- Fixed weapon on the side of a ramming robot.
- It screws into an M4 thread, 4 deep, in a seat behind a 1 mm wall. A lock nut 3.2 high sits on the wall's outer face.
- A bracket guides it through a 4.2 hole, 15 out from the wall.
- The tyres stand 67 out from the wall. The point must reach at least 50 further, but no more than 148 from the wall, to fit the transport case.
- It takes 300 N end-on without buckling, and has to pierce tyres and thin covers.
- A cork with a 3.6 hole is pushed over the tip outside the arena.
- Bent ones are replaced between fights. Two a year are fitted. Sizes are in mm.

Reach and buckling pull against each other. The tip stands 126 mm from the wall, 59 mm beyond the tyres, which leaves 111 mm free past the bracket. A 4 mm steel rod fixed there buckles at π² x 205,000 x 12.6 / (4 x 111²), about 0.5 kN, against the 300 N asked.

Harder steel does not raise that figure, but it keeps the point sharp and lets the rod spring back from sideways knocks. So it is 42CrMo4, turned, hardened and blackened.

The rod is 131 mm long and plain, so bracket and cork slide on from the tip. The first 12 mm are threaded M4: 4 mm for the seat, and the rest for the wall and the nut. A 0.6 mm chamfer starts the thread. The point is a 10 mm cone ending in a 0.6 mm flat.

The part in CadQuery (millimetres):

```python
"""Side spike, point upward. Its threaded end is at z = 0; the wall's outer face is at z = 5."""

import cadquery as cq

BOX_W = 124
SHEET = 1
PLATE = 4  # aluminium that takes threads
WALL_Y = BOX_W / 2 - SHEET  # inner faces of rails
SPIKE_D = 4
POINT_L = 10
POINT_D = 0.6
SIDE_REACH = 188

length = SIDE_REACH - WALL_Y + PLATE

r = SPIKE_D / 2
# Threaded root and point
rod = (
    cq.Workplane("XZ")
    .polyline([(0, 0), (r - 0.6, 0), (r, 0.6), (r, length - POINT_L), (POINT_D / 2, length), (0, length)])
    .close()
    .revolve(360, (0, 0, 0), (0, 1, 0))
)

result = rod
```
